Between the pan and tilt axes of an outdoor solar tracker, this arm turns with the pan hub and carries the tilt gearmotor. Measure from the pan axis at the hub's top face. The hub has a 7.2 mm pilot, 1.2 mm high, and four M3 screws from below on a 24 mm circle. An M4 striker screw hangs down at x = 20. The tilt axis runs along y, 34 mm up, with the gearbox's mounting face at y = 17.5 and its body toward the pan axis. About the tilt axis, the gearbox has a 13 mm boss and M3 screws at x = -9 and 24, ±9 mm in height. Outside go limit switches on M2 screws at x = 15.25 and 24.75, ±27 mm, and a board at x = 29, ±13 mm. The panel's plate swings past with its underside 45 mm from the tilt axis. Loads are 39 N, 2.7 N m of overturning and 5 N m in a jam; 3,000 a year.

The two mounting faces are square to each other, so one bend in 3 mm DC01 joins them. The sheet is thick enough to tap, and the hub's M3 screws, the M4 and the M2 screws hold in it without nuts. The gearbox's M3 screws pass through 3.4 mm holes into threads in the gearbox. Holes near the bend are drilled in a jig after bending, so that it cannot distort them. Powder coat protects the part.

The foot runs from x = -17 to 47, under the whole gearbox. Its 7.5 mm centre hole fits the hub's pilot, so the screws need not centre the arm.

The upright plate reaches 29 mm above the tilt axis to carry the upper switch. Its top corner at x = 33 is hypot(33, 29) = 43.9 mm from the axis, inside the 45 mm swing. Behind the switch it slopes down to 20 mm. A 13.4 mm hole clears the gearbox's boss. A 5 mm hole in the plate and four 2 mm holes on a 16 mm circle in the foot are spare.

The model, in build123d:

```python
"""Turning bracket. The origin is on the pan axis, at the face that lies on the hub."""

from math import cos, radians, sin
from build123d import *

SHEET = 3
BEND_R = 2
BEND_OUT = BEND_R + SHEET
SPARE_HOLE = 5
TURN_BACK = -17
TURN_FRONT = 47
TURN_EDGE = -17
TURN_CORNER = 6
TURN_CENTRE_HOLE = 7.5
SMALL_PCD = 16  # spare pattern for a smaller hub
SMALL_HOLE = 2
TILT_Y = 17.5  # mounting face of the tilt gearbox
TILT_RISE = 34  # tilt axis over the pan hub
TILT_PLATE = [(33, 29), (13, 29), (2, 20), (TURN_BACK, 20)]  # upper outline, from the tilt axis
TILT_WIRE_HOLE = (38, -24.5)
M3_CLEAR = 3.4
M2_CLEAR = 2.2
PAN_STRIKER_R = 20
PAN_STRIKER_D = 4
HUB_PCD = 24
LID_BOSS = 13  # pilot in the bracket
LID_BOSS_HOLE = LID_BOSS + 0.4
MOUNT_HOLES = [(x, y) for x in (-9, 24) for y in (-9, 9)]  # M3 on 33 x 18
SWITCH_T = 6.4
SWITCH_PITCH = 9.5
SWITCH_HOLES = [(side * SWITCH_PITCH / 2, 0) for side in (-1, 1)]
TILT_SWITCH = (20, 27)
BOARD_HOLES = [(side * 13, -0.5) for side in (-1, 1)]
SPACER = (M2_CLEAR, 4, 4)
TILT_BOARD_X = 29.5  # clear of the M3 screw on the panel's bracket that trips the limit switches; a corner and a plug peep past the plate's edge


def polar(r, angle):
    return r * cos(radians(angle)), r * sin(radians(angle))


def frame(origin, x_dir, z_dir):
    return Plane(origin, x_dir=x_dir, z_dir=z_dir).location


def spots(places, points):
    """Points of a part as they lie in the plane of its bracket, for each place of that part."""
    return [tuple((place * Pos(*p)).position)[:2] for place in places for p in points]


TILT_SWITCHES = [frame((TILT_SWITCH[0], s * TILT_SWITCH[1], SHEET + SWITCH_T * (s < 0)), (-1, 0, 0), (0, 0, s)) for s in (-1, 1)]
TILT_BOARD = frame((TILT_BOARD_X, 0, SHEET + SPACER[2]), (0, -1, 0), (0, 0, 1))
TILT_M2 = spots(TILT_SWITCHES, SWITCH_HOLES) + spots([TILT_BOARD], BOARD_HOLES)
HUB_HOLES = [polar(HUB_PCD / 2, 90 * k) for k in range(4)]
SMALL_HOLES = [polar(SMALL_PCD / 2, 45 + 90 * k) for k in range(4)]


def bend_section(thickness):
    """A quarter bend about the origin, in the first quadrant."""
    with BuildSketch() as section:
        Circle(BEND_R + thickness)
        Circle(BEND_R, mode=Mode.SUBTRACT)
        Rectangle(4 * thickness, 4 * thickness, align=(Align.MIN, Align.MIN), mode=Mode.INTERSECT)
    return section.sketch


def gearbox_holes():
    with BuildSketch() as holes:
        Circle(LID_BOSS_HOLE / 2)
        with Locations(*MOUNT_HOLES):
            Circle(M3_CLEAR / 2)
    return holes.sketch


def turning_foot():
    with BuildSketch() as foot:
        with Locations((TURN_BACK, TURN_EDGE)):
            Rectangle(TURN_FRONT - TURN_BACK, TILT_Y - BEND_R - TURN_EDGE, align=(Align.MIN, Align.MIN))
        fillet(foot.vertices().group_by(Axis.Y)[0], TURN_CORNER)
        Circle(TURN_CENTRE_HOLE / 2, mode=Mode.SUBTRACT)
    return foot.sketch


def tilt_plate():
    """Heights count from the tilt axis."""
    with BuildSketch() as plate:
        Polygon((TURN_BACK, BEND_OUT - TILT_RISE), (TURN_FRONT, BEND_OUT - TILT_RISE), *TILT_PLATE, align=None)
        fillet(plate.vertices().group_by(Axis.Y)[1].sort_by(Axis.X)[0], TURN_CORNER)
        fillet(plate.vertices().group_by(Axis.Y)[-1], 1)
        add(gearbox_holes(), mode=Mode.SUBTRACT)
    return plate.sketch


with BuildPart() as bracket:
    extrude(turning_foot(), amount=SHEET)
    with BuildSketch(Plane.YZ.offset(TURN_BACK)):
        with Locations((TILT_Y - BEND_R, BEND_OUT)):
            add(bend_section(SHEET), rotation=-90)
    extrude(amount=TURN_FRONT - TURN_BACK)
    with BuildSketch(Plane.XZ.offset(-TILT_Y)):
        with Locations((0, TILT_RISE)):
            add(tilt_plate())
    extrude(amount=-SHEET)
    with BuildSketch():
        with Locations(*HUB_HOLES):
            Circle(3 / 2)  # M3
        with Locations(*SMALL_HOLES):
            Circle(SMALL_HOLE / 2)
        with Locations((PAN_STRIKER_R, 0)):
            Circle(PAN_STRIKER_D / 2)  # M4
    extrude(amount=SHEET, mode=Mode.SUBTRACT)
    with BuildSketch(Plane.XZ.offset(-TILT_Y)):
        with Locations(*[(x, TILT_RISE - y) for x, y in TILT_M2]):
            Circle(2 / 2)  # M2
        with Locations((TILT_WIRE_HOLE[0], TILT_RISE + TILT_WIRE_HOLE[1])):
            Circle(SPARE_HOLE / 2)
    extrude(amount=-SHEET, mode=Mode.SUBTRACT)

result = bracket.part
```
